The rear end of a robot cart's 9 mm plywood deck overhangs its side rails and needs a stiffener below. Two people may lift the cart there, with 110 N at the middle. Datum: the part's top face, at the cart's centreline.

- The deck has a groove for it, 16.4 wide and 354 long with 4 mm corner radii.
- An electronics tray's rear wall lies on its front face. Two M5 screws pass through from behind, 90 each side of the centreline and 19 below the top.
- Sensor leads of 2 mm pass from front to back, 120 each side and 16 below the top; their ends are threaded through by hand.
- The side rails, 320 apart over their outer faces, are cut off 44.4 below the top.
- Sensors stand 21.5 behind the front face.

Lifted at the middle over a 320 mm span, the batten sees 110 × 320 / 4 = 8.8 N m. Beech of 16 × 44, set on edge, has 5,160 mm³, so the stress is only 1.7 MPa. Stiffness is the real gain: its second moment is about 19 times that of a 100 mm strip of the deck.

The stock is planed to section and sawn to 346, so that the square ends clear the groove's rounded corners. The 16 mm thickness leaves 0.2 a side for glue and stays 5.5 clear of the sensors. The 44 mm height uses what the cut-down rails leave, less 0.4.

All four holes run straight through and are drilled in one jig: 5.5 for the screws and 10 for the leads, wide enough to thread them easily.

The part in CadQuery (millimetres):

```python
"""Rear batten. Its top lies on z = 0. The tray's screws and the rear sensors' leads pass through it."""

import cadquery as cq

SIDES = (-1, 1)
CLEAR = {3: 3.4, 4: 4.5, 5: 5.5, 6: 6.6}  # ISO 273 clearance holes
DECK_TOP = 197
DECK_T = 9
DECK_UNDER = DECK_TOP - DECK_T
CLEAT_Z = 171
HOUSING_DEPTH = 2
LEAD_HOLE = 10
BATTEN = (16, 346, 44)
BATTEN_LEAD_Y = 120
BATTEN_LEAD_Z = 174
PANEL_SCREW_Y = 90
CLEAT_TOP = DECK_UNDER + HOUSING_DEPTH

batten = cq.Workplane("XY").box(*BATTEN, centered=(True, True, False)).translate((0, 0, -BATTEN[2]))

for y, z, d in ((PANEL_SCREW_Y, CLEAT_Z, CLEAR[5]), (BATTEN_LEAD_Y, BATTEN_LEAD_Z, LEAD_HOLE)):
    holes = (
        cq.Workplane("YZ")
        .pushPoints([(s * y, z - CLEAT_TOP) for s in SIDES])
        .circle(d / 2)
        .extrude(BATTEN[0], both=True)
    )
    batten = batten.cut(holes)

result = batten
```
